An indoor delivery robot's cabinet needs a cover for its left side, as seen from the front, 1,500 a year. Measure x outward from the centre plane, y rearward from the wheel axle, z from the floor. The surface is 185 out at z 671 and 199 at z 972, and runs into a circle of radius 238 at z 373. The doors end at x 168 in front, the fixed covers above, between and below them at 169.7, the rear frame at 153. The cap's lower edge is at z 972, falling forward by 0.21 per mm from y 70. Two uprights have their outer faces at x 171, at y -124 and 110, with 5.2 holes at z 450, 600 and 850. A flush light cover, 26 high and 2 thick, runs along z 671 over an LED strip 10 high. A sensor housing seats at x 202 (y/z -35/888, 35/904, 6/897), and its lidar at x 198 (-14/842, 14/870). Guests lean on the cover.

A large double-curved cover with many seats suits injection moulding at this volume; ABS 3 thick is enough for hands and knocks. It is pulled sideways, so every boss and the light groove point along x and have draft.

Six 9 mm bosses reach the uprights and take brass M4 inserts. Screws come from inside, so none show, and the 5.2 holes let them float 0.6 each way as the long moulding's shrinkage varies. The inserts are 5 across and so don't bear on the uprights; only the plastic holds them against the screws' pull. Tighten to 0.5 N m at most, which pulls with about 600 N, or 8 MPa of shear around an insert 5 long.

The light groove has two steps: 2 deep for the cover, then a channel 20 high down to 4 for the LEDs. The wall is set back to 6.5 there, which leaves 2.5 behind the channel. A 6 mm hole in it, drilled where the moulding's sprue was, passes the strip's lead.

The set-back is 32 high and the groove 26.2, so along both edges of the groove 3 of plastic joins it to the 3 mm wall. A set-back only 27 high would leave 1.1 there. That has an eighth of the wall's bending strength, where guests lean, and it would choke the melt on its way from the sprue.

Outside, raised pads meet the housing at 202 and the lidar at 198, with wells for the screwdriver from inside. A 12 mm hole passes their leads.

CAD program (CadQuery, mm):

```python
"""Left skin. It is built as the right one, with x outward, and then mirrored, so the result lies at negative x."""

import math
from functools import cache
import cadquery as cq

WALL = 3
DRAFT = 0.6
SEAM = 0.3
PANE = 2
FAR = 400
FOOT_R, FOOT_Z = 238, 373
WAIST_Z, TOP_Z, HEIGHT = 671, 972, 1000
WAIST = (185, 175, 197)  # half width, depth before the axle, depth behind it
TOP = (199, 178, 220)
FULLNESS = (20, 7)  # of the front and the rear corners
FLARE = (1.25, 3.2, 1.1)  # how late side, front and back run out into the round foot
CROWN = (0.008, 0.02)
BAND_H, BAND_CHANNEL_H, BAND_CHANNEL, BAND_BACK = 26, 20, 4, 6.5
SKIN_FRONT_X = 170
RIDGE_Y = 70
CAP_SLOPE = 0.21
FRAME_X = 153
CLEAR = {3: 3.4, 4: 4.5, 5: 5.5, 6: 6.6}
INSERT_D, INSERT_L = 5, 5
SPRUE_HOLE = 6
UPRIGHT = (15, 20)
UPRIGHT_X = 156
UPRIGHT_Y = (-124, 110)
SKIN_SCREW_Z = (450, 600, 850)
SKIN_BOSSES = [(y, z) for y in UPRIGHT_Y for z in SKIN_SCREW_Z]
BAND_WAY = (76, 4)
POD_SEAT_X, POD_SCREWS, POD_CABLE = 202, ((-35, 888), (35, 904), (6, 897)), (-16, 890)
SIDE_LIDAR_X, SIDE_LIDAR_Z = 198, 856
SIDE_LIDAR_SCREWS = [(s * 14, SIDE_LIDAR_Z + s * 14) for s in (-1, 1)]
X, Z = cq.Vector(1, 0, 0), cq.Vector(0, 0, 1)
SLOPE = math.tan(math.radians(DRAFT))


def rod(at, way, d, length, taper=0):
    """A cylinder from a point; with a taper in degrees it widens on its way."""
    at = cq.Vector(*at)
    if taper:
        end = d / 2 + length * math.tan(math.radians(taper))
        return cq.Workplane(obj=cq.Solid.makeCone(d / 2, end, length, at, way))
    return cq.Workplane(obj=cq.Solid.makeCylinder(d / 2, length, at, way))


def skin_point(angle, z):
    """The cabinet is a crowned square at waist and top, and runs out into a circle at its foot."""
    c, s = math.cos(math.radians(angle)), math.sin(math.radians(angle))
    back = s > 0
    r = (abs(c) ** FULLNESS[back] + abs(s) ** FULLNESS[back]) ** (-1 / FULLNESS[back])
    up, down = max(z - WAIST_Z, 0) / (TOP_Z - WAIST_Z), max(WAIST_Z - z, 0) / (WAIST_Z - FOOT_Z)
    size = [a + (b - a) * up for a, b in zip(WAIST, TOP)]
    x, y = size[0] * c * r * (1 - CROWN[0] * (s * r) ** 2), size[1 + back] * s * r * (1 - CROWN[1] * (c * r) ** 2)
    return cq.Vector(x + (FOOT_R * c - x) * down ** FLARE[0], y + (FOOT_R * s - y) * down ** FLARE[1 + back], z)


@cache
def cabinet(inset=0):
    """The cabinet's outer body, or the room at a depth under its skin."""
    angles = [90 + 90 * quarter + a for quarter in range(4) for a in (0, 13, 25, 33, 38, 41.5, 45, 48.5, 52, 57, 65, 77)]
    sections = []
    for z in range(FOOT_Z - 10, HEIGHT, 44):
        points = []
        for a in angles:
            out = (skin_point(a + 0.5, z) - skin_point(a - 0.5, z)).cross(Z).normalized()
            lean = (skin_point(a, z + 5) - skin_point(a, z - 5)).dot(out) / 10
            points.append(skin_point(a, z) - out * (inset * math.hypot(1, lean)))
        edge = cq.Edge.makeSpline(points, periodic=True, parameters=[*angles, angles[0] + 360])
        sections.append(cq.Wire.assembleEdges([edge]))
    return cq.Workplane(obj=cq.Solid.makeLoft(sections))


def cap_edge(y):
    return TOP_Z - CAP_SLOPE * max(RIDGE_Y - y, 0)


def cabinet_elevation(x):
    """The cabinet's outline from the side, with draft along x."""
    inset = (x - SKIN_FRONT_X) * SLOPE
    points = [(-FAR, FOOT_Z + inset), (FAR, FOOT_Z + inset), *((y, cap_edge(y) - SEAM - inset) for y in (FAR, RIDGE_Y, -FAR))]
    return cq.Wire.makePolygon([cq.Vector(x, y, z) for y, z in points], close=True)


def side_region(z0, z1):
    """The right side, from the doors' edge round to the rear frame."""
    return (
        cq.Workplane("XY", origin=(0, 0, z0))
        .polyline([
            (SKIN_FRONT_X, -FAR), (FAR, -FAR), (FAR, FAR),
            (FRAME_X + SEAM, FAR), (FRAME_X + SEAM, 0), (SKIN_FRONT_X, 0),
        ])
        .close()
        .extrude(z1 - z0)
    )


def band_layer(height):
    """A layer at the waist whose faces have draft along x."""
    near, far = (height / 2 + (x - FRAME_X) * SLOPE for x in (0, FAR))
    return (
        cq.Workplane("XZ")
        .polyline([(0, WAIST_Z - near), (FAR, WAIST_Z - far), (FAR, WAIST_Z + far), (0, WAIST_Z + near)])
        .close()
        .extrude(FAR, both=True)
    )


def skin_moulding():
    elevation = cq.Workplane(obj=cq.Solid.makeLoft([cabinet_elevation(x) for x in (0, FAR)], True))
    side = cabinet().intersect(side_region(0, HEIGHT)).intersect(elevation)
    # The set-back overlaps the light groove's edges, so that a full wall joins them
    set_back = band_layer(BAND_H + 2 * WALL).cut(cabinet(BAND_BACK))
    side = side.cut(cabinet(WALL).cut(set_back))
    side = side.cut(band_layer(BAND_H + 0.2).cut(cabinet(PANE)))
    side = side.cut(band_layer(BAND_CHANNEL_H).cut(cabinet(BAND_CHANNEL)))
    # Bosses with brass inserts stand on the uprights
    for y, z in SKIN_BOSSES:
        foot = (UPRIGHT_X + UPRIGHT[0], y, z)
        side = (
            side.union(rod(foot, X, 9, 60, DRAFT).intersect(cabinet(PANE)))
            .cut(rod(foot, X, INSERT_D, INSERT_L))
            .cut(rod(foot, X, 4.6, 60, -0.8).intersect(cabinet(BAND_CHANNEL)))
        )
    # Under the pod: pads for its screws, bosses for the lidar and a cable hole
    for y, z in POD_SCREWS:
        side = (
            side.union(rod((POD_SEAT_X, y, z), X * -1, 13.5, 12, 1).cut(cabinet(PANE)))
            .cut(rod((POD_SEAT_X - WALL, y, z), X * -1, 8.5, 12, 1))
            .cut(rod((POD_SEAT_X, y, z), X * -1, CLEAR[4], WALL))
        )
    for y, z in SIDE_LIDAR_SCREWS:
        side = (
            side.union(rod((SIDE_LIDAR_X, y, z), X * -1, 11, 12, 1).cut(cabinet(PANE)))
            .cut(rod((SIDE_LIDAR_X - WALL, y, z), X * -1, 6.5, 12, 1))
            .cut(rod((SIDE_LIDAR_X, y, z), X * -1, CLEAR[3], WALL))
        )
    return side.cut(rod((UPRIGHT_X, *POD_CABLE), X, 12, 60))


def make_right_skin():
    return skin_moulding().cut(rod((UPRIGHT_X, BAND_WAY[1], WAIST_Z), X, SPRUE_HOLE, 60))


part = make_right_skin()

result = part.mirror("YZ")
```
